A belt drive sits on the flat side of a robot's wrist and has to be enclosed. Heights are from that flat side; the origin is the wrist's bending axis.

- Edge of the flat side: radius 106 round the origin and radius 85 round a point 150 mm behind it, joined by tangents. Six M5 threads, 12 deep, are evenly spaced 7.5 mm inside this edge.
- Reducer at the origin: flange 175 mm across, 14 high; its pulley's 28 mm hub reaches 71.
- Second pulley at 150 mm behind: 81 mm across, up to 63.
- Belt roller 95 mm behind and 39 above the origin; its bolt head reaches 67.
- Oily, dusty shop, IP54; the wrist gets knocked against tables and machines.
- Keep it light: the whole arm carries it.
- 300 a year.

Knocks rule out thin sheet, and 300 a year would not pay for a die. The cover is sand cast in A356 with 6 mm walls and 1.1° of draft, and only its rim is milled flat. Its screws are some 140 mm apart, and a bare joint between them can't be trusted to keep dust and spray out to IP54. So the cover is fitted with anaerobic flange sealant all round the rim, and round each screw hole. Each time the cover comes off, both faces are cleaned and the sealant is laid anew.

The main roof is 75 mm high, 69 inside, which clears the roller's bolt head by about 2 mm and the rear pulley by 6. The reducer's hub, at 71, would touch it. Instead of raising the whole cover, a round crown over the bending axis adds 8 mm and leaves 6 mm above the hub.

The six screws stand in columns inside the wall. Counterbores from above leave 22 mm under each head, so short M5 × 30 screws do. The columns have the 1.1° of draft too, from 7 mm radius at the rim to 8.3 mm under the roof, as straight ones would tear the sand core when it leaves its box. They stay 3.7 mm clear of the reducer's flange.

In a plain wall the 9.5 mm counterbores would leave only 2.3 mm outside them at the screw's seat and 1.4 mm near the top, where a knock could break it. So each column has a rounded pad on the outside, 3 mm proud and some 20 mm wide, which runs out into the wall at a shallow angle. That leaves 5.3 mm at the seat and 4.4 mm just below the rounded edge. The pads go right down to the rim, so that the pattern still draws.

Apart from the six pads, which stand 3 mm out over it, the outline follows the wrist's edge, and the top edges are rounded, so there is little to catch on a table.

The part in CadQuery (millimetres):

```python
"""Right cover."""

import math
import cadquery as cq


def polar(radius, angle, centre=(0, 0)):
    return centre[0] + radius * math.cos(math.radians(angle)), centre[1] + radius * math.sin(math.radians(angle))


STOCK = 3
CLEARANCE = {5: 5.5}
HEAD_ROOM = {5: 9.5}
CROSS_X = -150
RIGHT_CHEEK = [(0, 0, 106), (CROSS_X, 0, 85)]
RIGHT_COVER_H = 75
COVER_WALL = 6
CROWN = 8
DRAFT = 1.1

# evenly spaced round the band, 7.5 in from its edge
RIGHT_SCREWS = [(21.6, -96.1), (98.0, 9.7), (2.3, 98.5), (-139.0, 79.8), (-226.9, -9.7), (-119.7, -82.6)]
# beside the screws, 15 in from the edge
PADS = [(19.956, -88.785), (90.557, 8.963), (2.124, 90.975), (-137.954, 72.400), (-219.450, -8.760), (-118.644, -75.130)]


def level(z):
    return cq.Workplane("XY", origin=(0, 0, z))


def band(z, inset=0):
    """The outline of a band laid anticlockwise round the two circles of the cheek."""
    (x0, y0, r0), (x1, y1, r1) = RIGHT_CHEEK
    normal = 180 - math.degrees(math.acos((r0 - r1) / (x0 - x1)))
    r0, r1 = r0 - inset, r1 - inset
    return (
        level(z)
        .moveTo(*polar(r0, -normal, (x0, y0)))
        .threePointArc((x0 + r0, y0), polar(r0, normal, (x0, y0)))
        .lineTo(*polar(r1, normal, (x1, y1)))
        .threePointArc((x1 - r1, y1), polar(r1, -normal, (x1, y1)))
        .close()
    )


def slab(outline, height, edge, draft=DRAFT):
    """An outline drawn upward with draft, its far edge rounded."""
    return outline.extrude(height, taper=draft).faces(">Z").edges().fillet(edge)


height = RIGHT_COVER_H
crown_r = RIGHT_CHEEK[0][2]

outside = slab(band(-STOCK), height + STOCK, 9)
# they stand 3 proud, to thicken the wall outside the counterbores
for pad in PADS:
    outside = outside.union(slab(level(-STOCK).moveTo(*pad).circle(18), height - 1 + STOCK, 9))
outside = outside.union(slab(level(height - 1).circle(crown_r - 14), CROWN + 1, CROWN - 1, 10))

room = slab(band(-STOCK - 1, COVER_WALL), height - COVER_WALL + STOCK + 1, 4)
room = room.union(slab(level(height - COVER_WALL - 1).circle(crown_r - 22), CROWN + 1, CROWN - 1, 10))
# the screws' columns: 7 in radius at the rim, and wider toward the roof, so that the core leaves its box
columns = (
    level(-STOCK - 2)
    .pushPoints(RIGHT_SCREWS)
    .circle(7 - (STOCK + 2) * math.tan(math.radians(DRAFT)))
    .extrude(height + STOCK + 2, taper=-DRAFT)
)
room = room.cut(columns)

# the rim is faced at z = 0
cover = outside.cut(room).cut(level(0).rect(900, 900).extrude(-20))

result = (
    cover.copyWorkplane(level(height))
    .pushPoints(RIGHT_SCREWS)
    .cboreHole(CLEARANCE[5], HEAD_ROOM[5], height - 22)
)
```
